- A robot's elbow ends at the rear in an open drum, which needs a closure that also carries the tool connections. Datum: the drum's axis.
- Drum: flat rear face, 184 mm across, with a raised top that ends 96 mm above the axis, 78 mm wide, and slopes down to meet the round 54 mm to either side and 75 mm above the axis. Six M5 threads on a 172 mm circle at 0, 52, 128, 180, 245 and 295°, counted from one side through the top.
- A tube 59 mm across passes through the middle and turns ±190°. A rubber V-ring on it wipes the closure's inner face at about 67 mm diameter.
- An M18 electric socket and an M13 air fitting, both with lock nuts, sit 38 mm above the axis and 48 mm to either side. They suit panels of 2 to 4 mm.
- Plugging in pushes with about 100 N.
- Spray outside, cables inside; 400 a year.

Everything here lies in one plane, so a flat laser-cut plate does the whole job. 3 mm DC01 sits in the middle of the range that the connectors clamp, and resists the push of a plug.

The outline is rounded to 91 mm radius up to the two shoulders, then follows the drum's slopes and ends in a 77 mm wide top edge 95 mm above the axis, so it stays about 1 mm inside the drum all round. The M5 heads, 8.5 mm across, still lie fully on it. The shoulders are hollow: a plain 70 mm curve from the sides to the top would stand up to 4 mm out past the drum there, where its edge can catch a cable.

The middle hole is 61 mm, which leaves the turning tube 1 mm a side. The plate reaches about 3 mm further in than the V-ring's lip, so the lip always runs on the plate. The connectors' holes are 18.4 and 13.4 mm, 0.4 mm over their threads. Powder coating protects the plate against spray. A bead of liquid gasket all round, inside the screws, seals the joint with the drum: the screws stand up to 106 mm apart, and bare sheet does not keep spray out between them. The bead is laid afresh whenever the plate has been off.

The part in build123d (millimetres):

```python
"""Back plate, drawn flat: x runs across the drum and y up, with the drum's axis at (0, 195). z = 0 is the outer face."""

import math
from dataclasses import dataclass, replace
from functools import cache
from build123d import *

ELBOW_RISE = 195
WRIST_BORE = 57
PITCH = {3: 0.5, 4: 0.7, 5: 0.8, 6: 1, 8: 1.25, 10: 1.5, 12: 1.75}
CLEARANCE = {3: 3.4, 4: 4.5, 5: 5.5, 6: 6.6, 8: 9, 10: 11}
COUNTERBORE = {3: 6, 4: 8, 5: 10, 6: 11, 8: 14, 10: 18}
SCREW_HEAD = {3: (5.5, 2.5), 4: (7, 3), 5: (8.5, 4), 6: (10, 5), 8: (13, 6), 10: (16, 8)}  # ISO 4762: head, key
ORIGIN = (0, 0)
CUT = Mode.SUBTRACT


@dataclass(frozen=True, eq=False)
class Side:
    """A datum face: places on it are (u, v), heights count along its outward normal."""

    plane: Plane
    way: int = 1

    @property
    def normal(self):
        return self.plane.z_dir * self.way

    def point(self, spot=ORIGIN, height=0):
        return self.plane.from_local_coords((*spot, height * self.way))

    def place(self, spot=ORIGIN, height=0):
        return Location(Plane(self.point(spot, height), self.plane.x_dir, self.normal))

    def up(self, height):
        return Side(self.plane.offset(height * self.way), self.way)

    def flipped(self):
        return Side(self.plane, -self.way)


def side(name, level=0):
    """The face that looks along "+X", "-Y" and so on; (u, v) are the two other coordinates in their order."""
    plane, sign = {"X": (Plane.YZ, 1), "Y": (Plane.XZ, -1), "Z": (Plane.XY, 1)}[name[1]]
    return Side(plane.offset(level * sign), sign * (1 if name[0] == "+" else -1))


def polar(radius, angle, centre=ORIGIN):
    return centre[0] + radius * math.cos(math.radians(angle)), centre[1] + radius * math.sin(math.radians(angle))


def circle_of(count, diameter, first=0, centre=ORIGIN):
    return [polar(diameter / 2, first + k * 360 / count, centre) for k in range(count)]


def rectangle(u0, v0, u1, v1, radius=0):
    return [(u0, v0, radius), (u1, v0, radius), (u1, v1, radius), (u0, v1, radius)]


def outline(corners):
    """A face through corners (u, v) or (u, v, radius)."""
    spots, bends = [Vector(c[0], c[1]) for c in corners], []
    for k, (here, corner) in enumerate(zip(spots, corners)):
        back, ahead = (spots[k - 1] - here).normalized(), (spots[(k + 1) % len(spots)] - here).normalized()
        radius, half = corner[2] if len(corner) > 2 else 0, math.radians(back.get_angle(ahead)) / 2
        run = radius / math.tan(half) if radius else 0
        middle = here + (back + ahead).normalized() * (radius / math.sin(half) - radius) if radius else None
        bends.append((here + back * run, middle, here + ahead * run))
    runs = []
    for (start, middle, end), following in zip(bends, bends[1:] + bends[:1]):
        if middle is not None:
            runs.append(Edge.make_three_point_arc(start, middle, end))
        if (following[0] - end).length > 1e-6:
            runs.append(Edge.make_line(end, following[0]))
    return Face(Wire(runs))


def disc(diameter, centre=ORIGIN):
    return Face(Wire.make_circle(diameter / 2)).translate((*centre, 0))


def sketch_on(datum, shape, height=0):
    face = datum.up(height).plane * (shape if isinstance(shape, Face) else outline(shape))
    return face if face.normal_at().dot(datum.normal) > 0 else -face


def pad(datum, shape, height, draft=0, mode=Mode.ADD):
    """Extrudes an outline outward from a datum, narrowing by the draft."""
    extrude(sketch_on(datum, shape), height, taper=draft, mode=mode)


def turn(profile, place=Location(), mode=Mode.ADD):
    """Revolves corners (radius, height) about the z axis of a place."""
    revolve(place * (Plane.XZ * outline(profile)), Axis(place), mode=mode)


@dataclass(frozen=True)
class Holes:
    """Holes of one kind: drilled, pointed (drawn with the drill's cone), flat (bottomed), reamed, or tapped to the depth "thread"."""

    datum: Side
    spots: list
    d: float
    depth: float
    kind: str = "drilled"
    thread: float = 0
    over: float = 0
    fine: float = 0  # the pitch, if it is not the coarse one

    @property
    def pitch(self):
        return self.fine or PITCH[self.d]

    @property
    def drill(self):
        return round(self.d - self.pitch + 0.01, 1) if self.thread else self.d

    def solids(self):
        steps = [(self.d / 2, -self.thread), (self.drill / 2, -self.thread)] if 0 < self.thread < self.depth else []
        tip = self.drill / 2 if steps else self.d / 2
        section = outline([(0, self.over), (self.d / 2, self.over), *steps, (tip, -self.depth), (0, -self.depth - 0.3 * self.d * (self.kind == "pointed"))])
        hole = Solid.revolve(Plane.XZ * section, 360, Axis.Z)
        return [self.datum.place(spot) * hole for spot in self.spots]


def tapped(datum, spots, size, thread, through=False):
    return Holes(datum, spots, size, thread if through else thread + round(2 * PITCH[size] + 0.3, 1), "tapped", thread)


@dataclass(frozen=True)
class Bolts:
    """Cap screws through a grip into the face "datum": class 12.9, set with a threadlocker that also seals."""

    datum: Side
    spots: list
    size: int
    length: int
    grip: float

    def tapped(self, through=0):
        return tapped(self.datum, self.spots, self.size, through or self.length - self.grip + 1.5 * PITCH[self.size], bool(through))

    def tapped_from_behind(self, wall):
        return tapped(self.datum.up(-wall).flipped(), self.spots, self.size, wall, True)

    def passed(self, sunk=0):
        """Clearance holes in the gripped piece, under counterbores of that depth."""
        seat = self.datum.up(self.grip)
        holes = Holes(seat, self.spots, CLEARANCE[self.size], self.grip)
        return [Holes(seat.up(sunk), self.spots, COUNTERBORE[self.size], sunk, "flat"), holes] if sunk else [holes]

    def notched(self, sunk, ways):
        """Clearance holes near an edge: their counterbores are 4 wider, and open toward the given angles."""
        seat = self.datum.up(self.grip)
        return [Holes(seat.up(sunk), [polar(2, way, spot) for way, spot in zip(ways, self.spots)], COUNTERBORE[self.size] + 4, sunk, "flat"), *self.passed()]

    def some(self, start, end):
        return replace(self, spots=self.spots[start:end])

    def local(self, level=0, way="+Z"):
        """The same pattern in a turned piece's own frame."""
        return replace(self, datum=side(way, level))

    def screws(self, frame=Location()):
        return [frame * self.datum.place(spot, self.grip) * make_screw(self.size, self.length) for spot in self.spots]

    def threads(self):
        """For a bought piece that these screws go into."""
        hole = self.tapped()
        return [thread_of(self.size, self.datum.point(spot), self.datum.point(spot, -hole.thread)) for spot in self.spots]


def thread_of(size, start, end, male=False, fine=0):
    return {"male": male, "d": size, "pitch": fine or PITCH[size], "from": tuple(start), "to": tuple(end)}


@dataclass(frozen=True)
class Panel:
    """A flat field of a bent sheet. A flap hangs on its parent to the left of the line "hinge", along which its u runs."""

    corners: list
    holes: tuple = ()  # (spots, diameter)
    parent: int = 0
    hinge: tuple = ()
    angle: float = 0

    def face(self):
        holes = [disc(d, spot).outer_wire() for spots, d in self.holes for spot in spots]
        return Face(outline(self.corners).outer_wire(), holes)

    def root(self):
        (u0, v0), (u1, v1) = self.hinge
        return Pos(u0, v0) * Rot(0, 0, math.degrees(math.atan2(v1 - v0, u1 - u0))), math.dist(*self.hinge)


@dataclass(frozen=True)
class Sheet:
    """Panels of one thickness, bent at an inner radius of one thickness."""

    thickness: float
    panels: list

    def bend_axis(self, panel):
        return 2 * self.thickness if panel.angle > 0 else -self.thickness

    def frame(self, k):
        if not k:
            return Location()
        panel = self.panels[k]
        rise = self.bend_axis(panel)
        return self.frame(panel.parent) * panel.root()[0] * Pos(0, 0, rise) * Rot(panel.angle, 0, 0) * Pos(0, 0, -rise)

    def folded(self):
        with BuildPart() as sheet:
            for k, panel in enumerate(self.panels):
                if k:
                    root, length = panel.root()
                    root = self.frame(panel.parent) * root
                    axis = Axis((0, 0, self.bend_axis(panel)), (math.copysign(1, panel.angle), 0, 0)).located(root)
                    revolve(root * (Plane.XZ * outline(rectangle(0, 0, length, self.thickness))), axis, abs(panel.angle))
                pad(Side(Plane(self.frame(k))), panel.face(), self.thickness)
        return sheet.part


@cache
def make_screw(size, length):
    head, key = SCREW_HEAD[size]
    with BuildPart() as screw:
        turn([(0, -length), (0.4 * size, -length), (size / 2, 0.1 * size - length), (size / 2, 0), (head / 2, 0), (head / 2, 0.9 * size), (head / 2 - 0.1 * size, size), (0, size)])
        pad(side("-Z", size), circle_of(6, key / math.cos(math.pi / 6)), 0.55 * size, mode=CUT)
    return screw.part


PANEL_THICK = 3
J4_AT = (0, ELBOW_RISE)  # the drum's axis: across, up
DRUM_BACK = -20
DRUM_RADIUS = 92
DRUM_TOP = 291
LINER_D = WRIST_BORE + 2
BACK_PLATE_BOLTS = Bolts(side("-X", DRUM_BACK), [polar(86, a, J4_AT) for a in (0, 52, 128, 180, 245, 295)], 5, 12, PANEL_THICK)
TOOL_SOCKETS = {"Tool socket": ((-48, ELBOW_RISE + 38), 18, 24, 20), "Air outlet": ((48, ELBOW_RISE + 38), 13, 18, 20)}
SHOULDER = 54.5  # the angle up to which the plate is round; from there it follows the drum's slope to the top
SHOULDER_CORNER = ELBOW_RISE + (DRUM_RADIUS - 1) * math.tan(math.radians(SHOULDER / 2))  # the height at which the tangents to that round's ends cross
BACK_PLATE = Sheet(PANEL_THICK, [Panel(  # it goes on over a bead of liquid gasket, laid inside the screws
    [(-38.5, DRUM_TOP - 1, 3), polar(DRUM_RADIUS - 1, 180 - SHOULDER, J4_AT), (-DRUM_RADIUS + 1, SHOULDER_CORNER, DRUM_RADIUS - 1), (-DRUM_RADIUS + 1, ELBOW_RISE - DRUM_RADIUS + 1, DRUM_RADIUS - 1),
     (DRUM_RADIUS - 1, ELBOW_RISE - DRUM_RADIUS + 1, DRUM_RADIUS - 1), (DRUM_RADIUS - 1, SHOULDER_CORNER, DRUM_RADIUS - 1), polar(DRUM_RADIUS - 1, SHOULDER, J4_AT), (38.5, DRUM_TOP - 1, 3)],
    ((BACK_PLATE_BOLTS.spots, CLEARANCE[5]), ([J4_AT], LINER_D + 2), *(([at], neck + 0.4) for at, neck, *_ in TOOL_SOCKETS.values())))])

result = BACK_PLATE.folded()
```
